An 81 g battery slides into a drone from the tail and must stay there through knocks of 10 g, about 8 N. A thumb under the tail frees it. Design the catch, which rides in the battery's end cap.

Datum: y 0 at the front of the cap's flange, towards the tail; z 0 at the sill of the notch in the drone's rear wall.

- The notch is 7.6 wide; the wall's inner face is at y -1.6.
- The flange is 1 thick, with a slot 8 wide from z -1.2 to 3.2.
- Behind it, two guides stand 7.4 apart. A ledge with its top at z 5.0 starts at y 3.1, and the cap's end wall is at y 7.
- A spring, 3.6 outside and 2.8 inside, stands at y 4.1 under a stop at z 14.5. It gives 3.2 N at 8 long and 5.3 N at 6.4.
- The cap's underside, which rises evenly from z -3.5 at y 0 to z -2.3 at y 8, is open to y 2.7. Guard ribs beside it reach z -7.1.

Yearly quantity: 100,000.

The catch slides 1.6 mm in plastic guides and should need no grease, so I mould it in acetal. It is one profile, 7 mm wide and mostly 1.5 thick.

An upright runs behind the flange. Its top shelf rests on the cap's ledge and carries a 2.6 mm peg that centres the spring. An arm goes forward through the flange's slot and ends in a barb that hangs 1.0 mm below the sill, about 0.5 mm inside the wall. A 1.6 mm lift clears it, and then the arm meets the top of the slot. The barb's front is sloped, so the battery clicks home by itself.

At the sill the barb is 2.4 mm long and 7 wide, and 8 N makes less than 0.5 MPa of shear. The thumb tab is at the bottom, 0.6 mm above the guard ribs' ends, so the ground can't push it.

The mould parts down the middle of the width, with 0.6 degrees of draft each way, so both flanks run alike in the guides.

The model, in build123d:

```python
"""Latch, in the drone's own coordinates: the brief's y 0 and z 0 lie here at y 86.5 and z 9.5."""

import math
from functools import cache
from build123d import *

SKIN = 1.0
RIB_DRAFT = 0.6
TAIL_Y = 86
BELLY_WALL = 1.1
BELLY_PLAN = [(22.6, -15, 3), (24.2, 26, 60), (25.0, 46, 30), (22.4, TAIL_Y + 0.2, 1.3)]
CAP_Y = TAIL_Y + 0.5
CAP_END = 94.5
LATCH_W = 7
LATCH_SILL = 9.5
LATCH_TOP = 16
LATCH_TAB_Z = 3
LATCH_BARB = 1.1
LATCH_Y = CAP_Y + SKIN + 0.1
LATCH_T = 1.5
LATCH_SPRING_Y = 90.6


def tan(degrees):
    return math.tan(math.radians(degrees))


def belt(circles, inset=0):
    """The face inside a belt laid anticlockwise round circles (x, y, r); a negative r is a hollow."""
    rings = [(Vector(x, y), r - inset) for x, y, r in circles]
    runs = []
    for (a, ra), (b, rb) in zip(rings, rings[1:] + rings[:1]):
        way = math.atan2((b - a).Y, (b - a).X) - math.acos((ra - rb) / (b - a).length)
        out = Vector(math.cos(way), math.sin(way))
        runs.append((a + out * ra, b + out * rb))
    edges = []
    for (_, came), (start, end) in zip(runs[-1:] + runs[:-1], runs):
        edges += [Edge.make_tangent_arc(start, start - end, came), Edge.make_line(start, end)]
    return Face(Wire(edges))


def rounded(corners, insets=0):
    """The circles that round a polygon (x, y, r), anticlockwise, whose sides are moved in by insets."""
    insets = insets if isinstance(insets, list) else [insets] * len(corners)
    spots, circles = [Vector(*c[:2]) for c in corners], []
    for k, corner in enumerate(corners):
        a, b = (spots[k] - spots[k - 1]).normalized(), (spots[(k + 1) % len(spots)] - spots[k]).normalized()
        turn = a.X * b.Y - a.Y * b.X
        r = max(corner[2] - min(insets[k - 1], insets[k]), 0.3) if turn > 0 else -max(corner[2] + insets[k], 0.3)
        centre = spots[k] + (b * (insets[k - 1] + r) - a * (insets[k] + r)) / turn
        circles.append((centre.X, centre.Y, r))
    return circles


def stack(levels, mode=Mode.ADD, plane=Plane.XY):
    """A ruled loft through (height, face)."""
    return loft([plane.offset(z) * face for z, face in levels], ruled=True, mode=mode)


def post(x, y, d, z0, z1, draft=RIB_DRAFT, mode=Mode.ADD, plane=Plane.XY):
    """A round post or hole, d across at z0, that narrows towards z1."""
    foot = Plane(plane.from_local_coords((x, y, z0)), plane.x_dir, plane.z_dir * (1 if z1 > z0 else -1))
    tip = d / 2 - abs(z1 - z0) * tan(draft)
    solid = Solid.make_cone(d / 2, tip, abs(z1 - z0), foot) if draft else Solid.make_cylinder(d / 2, abs(z1 - z0), foot)
    return add(solid, mode=mode)


@cache
def make_latch():
    """Pushed up by the thumb, its barb leaves the belly's rear wall; a hard push lands the tab on the cap."""
    y, t, sill, back, barb = LATCH_Y, LATCH_T, LATCH_SILL + 0.1, CAP_END - SKIN - 0.15, BELLY_PLAN[-1][1] - BELLY_WALL - 0.75
    side = [(y, LATCH_TAB_Z), (back, LATCH_TAB_Z + 0.8), (back, LATCH_TAB_Z + 0.8 + t), (y + t, LATCH_TAB_Z + 0.2 + t), (y + t, LATCH_TOP - t), (back, LATCH_TOP - t), (back, LATCH_TOP), (y, LATCH_TOP), (y, sill + t),
            (barb - 3.6, sill + t), (barb - 3.6, sill + 0.6), (barb - 0.8, sill - LATCH_BARB), (barb, sill - LATCH_BARB), (barb, sill), (y, sill)]
    with BuildPart() as latch:
        corners, lean = [(*corner, 0.3) for corner in side], LATCH_W / 2 * tan(RIB_DRAFT)
        stack([(x, belt(rounded(corners, inset))) for x, inset in ((-LATCH_W / 2, lean), (0, 0), (LATCH_W / 2, lean))], plane=Plane.YZ)
        post(0, LATCH_SPRING_Y, 2.6, LATCH_TOP - 0.2, LATCH_TOP + 5, 3)
    return latch.part


result = make_latch()
```
